- Cylinder of a two-stage hand pump, screwed upright into a valve block. Datum: the block's top face.
- Plunger, in one piece: 9.9 mm diameter below, 31.9 mm above, stroke 16.9 mm. At the bottom its step is 15.5 mm up and its small end 13.5 mm below the datum. The small end carries its own seal; the large one needs a 31.5 x 3 mm O-ring.
- Port: ISO 6149, M22x1.5, threaded 15 mm deep in a 20.5 mm hole 17.3 mm deep, for the small stage at 600 bar.
- Round the port the block has a ring channel, 30 to 46 mm in diameter, for the large stage's oil at 11 bar. A 42 x 2 mm O-ring lies at its outer wall.
- The lever passes 78 mm up and pushes slightly sideways. A post stands 34 mm behind the axis.
- 500 a year.

The plunger has two diameters in one piece, so the 10 and 32 mm bores must share an axis. Both are finished in one chucking.

Hexagon bar 50 mm across flats covers the 46 mm channel and serves as the spanner grip. Its corners sweep 28.9 mm, clear of the post. The flat shoulder is pulled down on the block, closes the channel and takes the lever's side push.

Oil lifts the barrel with about 22 kN: 60 MPa on the 23.8 mm port mouth, less the 10 mm bore. The M22x1.5 thread holds this over 9.5 mm. Its teeth shear at 20.4 mm diameter, where they fill three quarters of the length: 22,000 / (0.75 x π x 20.4 x 9.5) = 48 MPa. A 19.6 mm neck under the shoulder carries the port's O-ring. Tightened to the same 22 kN, it is stretched at 22,000 / (π/4 x (19.6² - 10²)) = 99 MPa. C45 yields at about 300 MPa, so it will do.

Two 3.5 mm holes lead from the channel up to a groove at the foot of the large bore, which opens them into it. The large seal's groove starts 54 mm up, where the plunger's thick part covers it at both ends of the stroke. The barrel is 65 mm high and zinc plated outside.

CAD program (FreeCAD, mm):

```python
"""Pump barrel. Its shoulder is pulled hard on to the block, and takes the lever's side load."""

import math

import FreeCAD as App
import Part
from FreeCAD import Vector

BOTH = (-1, 1)
CORD_GROOVE = 4
LARGE_D = 32
PUMP_AF = 50
PUMP_H = 65
SMALL_D = 10
PUMP_FLOOR = 15
PUMP_NOSE = 16
LARGE_SEAL_Z = 54
PUMP_NECK = 19.6
PUMP_BARREL_HOLES = [(s * 17.5, 0) for s in BOTH]


def turn(*corners):
    """Revolves a half section, given as (diameter, z), about z."""
    points = [Vector(d / 2, 0, z) for d, z in corners]
    half = Part.Face(Part.makePolygon(points + points[:1]))
    return half.revolve(Vector(0, 0, 0), Vector(0, 0, 1), 360)


def groove(inner, outer, z, width):
    base = Vector(0, 0, z)
    return Part.makeCylinder(outer / 2, width, base).cut(Part.makeCylinder(inner / 2, width, base))


body = turn((0, -PUMP_NOSE), (20, -PUMP_NOSE), (20, -13.5), (22, -12.5), (22, 0), (48, 0), (48, PUMP_H - 1), (46, PUMP_H), (0, PUMP_H))
bore = turn((0, -PUMP_NOSE), (SMALL_D, -PUMP_NOSE), (SMALL_D, PUMP_FLOOR - 1.3), (SMALL_D + 1.5, PUMP_FLOOR), (LARGE_D, PUMP_FLOOR),
            (LARGE_D, PUMP_H - 1), (LARGE_D + 2, PUMP_H), (0, PUMP_H))
holes = [Part.makeCylinder(3.5 / 2, PUMP_FLOOR + 0.5, Vector(x, y, 0)) for x, y in PUMP_BARREL_HOLES]

corner_r = PUMP_AF / math.cos(math.pi / 6) / 2
corners = [Vector(corner_r * math.cos(i * math.pi / 3), corner_r * math.sin(i * math.pi / 3), 0) for i in range(6)]
barrel = Part.Face(Part.makePolygon(corners + corners[:1])).extrude(Vector(0, 0, 30))
barrel = barrel.fuse(body).removeSplitter()
barrel = barrel.cut(bore)
barrel = barrel.cut(groove(PUMP_NECK, 23, -3, 3))  # thread relief, which carries the O-ring
barrel = barrel.cut(groove(SMALL_D, 39, PUMP_FLOOR, 4))  # the large stage's oil holes end here
barrel = barrel.cut(groove(SMALL_D, 36.8, LARGE_SEAL_Z, CORD_GROOVE))
for hole in holes:
    barrel = barrel.cut(hole)

result = barrel.removeSplitter()
Part.show(result)
```
